The saddle joins four guide blocks, a drive belt and two table risers in a dispensing robot. Datum: middle of the four blocks, z = 0 on their tops, y forward.

Mates with:
- four blocks at x = ±58, y = ±48, each with M4 threads on a 26 mm square;
- a belt clamp 26 mm long in y, from x = -1 to -22.5, its upright edges rounded to 3 mm, which stands 4 mm above z = 0 and has M3 threads at x = -4.5 and -19;
- two risers on top, with M4 screws at x = ±71, y = 0 and ±48, and 5 mm pins at y = ±20;
- a sensor flag on the front edge at y = 80, M3 at x = 1 and 10, z = 4.

The belt pulls with up to 200 N. About 20 kg rests on the risers, centred 73.5 mm behind the datum. End buffers stop the saddle at its front and rear edges, 83 mm from the datum. A fixed cover hangs 13.5 mm above the blocks. Yearly need: 300.

A square plate of 160 x 160 x 10 mm covers all four blocks and leaves 3 mm to the buffers at the ends of travel and 3.5 mm under the cover. It is milled from 6061-T6, because flatness under the blocks matters and the plate is accelerated with the table.

The belt clamp stands 4 mm proud, so it gets a pocket of that depth with 0.1 mm of play. The pocket's walls touch the clamp only if it slips, so the belt's pull is held by friction under the two M3 screws. Tightened to 1.2 N m, they press with about 2 kN each, and at a friction of 0.15 they hold 600 N against the belt's 200 N. Their sunk heads leave 2.6 mm of metal above the pocket.

All sixteen block screws are sunk as well, with 5.6 mm under their heads, because the risers' feet lie over eight of them. The pins for the risers are pressed into reamed holes between the block screws.

Two windows of 64 x 44 mm save mass. They leave a 40 mm web across the middle, where the belt clamp sits, and solid strips over the blocks.

The model, in CadQuery:

```python
"""Saddle."""

import cadquery as cq


def both(size, about=0):
    return about - size, about + size


def grid(xs, ys):
    """Every point with one of these x and y."""
    return [(x, y) for x in xs for y in ys]


def row(count, pitch, about=0):
    return [about + (k - (count - 1) / 2) * pitch for k in range(count)]


PITCH = {3: 0.5, 4: 0.7, 5: 0.8, 6: 1.0, 8: 1.25}
TAP_DRILL = {3: 2.5, 4: 3.3, 5: 4.2, 6: 5.0, 8: 6.8}
CLEAR = {3: 3.4, 4: 4.5, 5: 5.5, 6: 6.6, 8: 9.0}
COUNTERBORE = {3: 6.5, 4: 8.0, 5: 9.5}
SINK = {3: 3.4, 4: 4.4, 5: 5.4}
LEAD_IN = 0.5
TIGHT = 0.02
CLAMP_L = 26
CLAMP_SIDES = (1, 22.5)
CLAMP_SCREWS = (4.5, 19)
CLAMP_SUNK, CLAMP_R, CLAMP_PLAY = 4, 3, 0.1  # its back lies in a pocket of what it drives
SENSOR_SIDE = 19
FLAG_SCREWS = (9, 18)
Y_RAIL_X = both(58)
Y_BLOCKS = both(48)
Y_BLOCK_SCREWS = both(13)
SADDLE_W = 160
SADDLE_T = 10
RISER_FOOT_X = 71
RISER_SCREW_Y = row(3, 48)
RISER_DOWEL_Y = both(20)


def block(x, y, z, r):
    """A box between (from, to) pairs, with its upright edges rounded."""
    return (
        cq.Workplane("XY", origin=(x[0], y[0], z[0]))
        .box(x[1] - x[0], y[1] - y[0], z[1] - z[0], centered=False)
        .edges("|Z")
        .fillet(r)
    )


def tap(point, m, depth):
    """A blind thread into the +y face, drilled three pitches deeper."""
    core, floor = TAP_DRILL[m], depth + 3 * PITCH[m]
    return (
        cq.Workplane("XY", origin=point)
        .polyline([
            (0, 0),
            (m / 2, 0),
            (m / 2, -depth),
            (core / 2, -depth),
            (core / 2, -floor),
            (0, -floor - 0.3 * core),
        ])
        .close()
        .revolve(360, (0, 0, 0), (0, 1, 0))
    )


def saddle_screws():
    return [(x + u, y + v) for x, y in grid(Y_RAIL_X, Y_BLOCKS) for u, v in grid(Y_BLOCK_SCREWS, Y_BLOCK_SCREWS)]


part = block(both(SADDLE_W / 2), both(SADDLE_W / 2), (0, SADDLE_T), 3)
for window in ((-64, -20), (20, 64)):
    part = part.cut(block(both(32), window, (0, SADDLE_T), 8))

# The pocket for the belt clamp
part = part.cut(
    block(
        (-CLAMP_SIDES[1] - CLAMP_PLAY, -CLAMP_SIDES[0] + CLAMP_PLAY),
        both(CLAMP_L / 2 + CLAMP_PLAY),
        (0, CLAMP_SUNK),
        CLAMP_R + CLAMP_PLAY,
    )
)

part = (
    part.faces(">Z").workplane(origin=(0, 0, 0))
    .pushPoints(saddle_screws())
    .cboreHole(CLEAR[4], COUNTERBORE[4], SINK[4])
    .faces(">Z").workplane(origin=(0, 0, 0))
    .pushPoints([(-u, 0) for u in CLAMP_SCREWS])
    .cboreHole(CLEAR[3], COUNTERBORE[3], SINK[3])
    .faces(">Z").workplane(origin=(0, 0, 0))
    .pushPoints(grid(both(RISER_FOOT_X), RISER_SCREW_Y))
    .hole(4)
    # Reamed holes with a lead-in
    .faces(">Z").workplane(origin=(0, 0, 0))
    .pushPoints(grid(both(RISER_FOOT_X), RISER_DOWEL_Y))
    .cskHole(5 - TIGHT, 5 - TIGHT + 2 * LEAD_IN, 90)
)

for u in FLAG_SCREWS:
    part = part.cut(tap((SENSOR_SIDE - u, SADDLE_W / 2, 4), 3, 7))

result = part
```
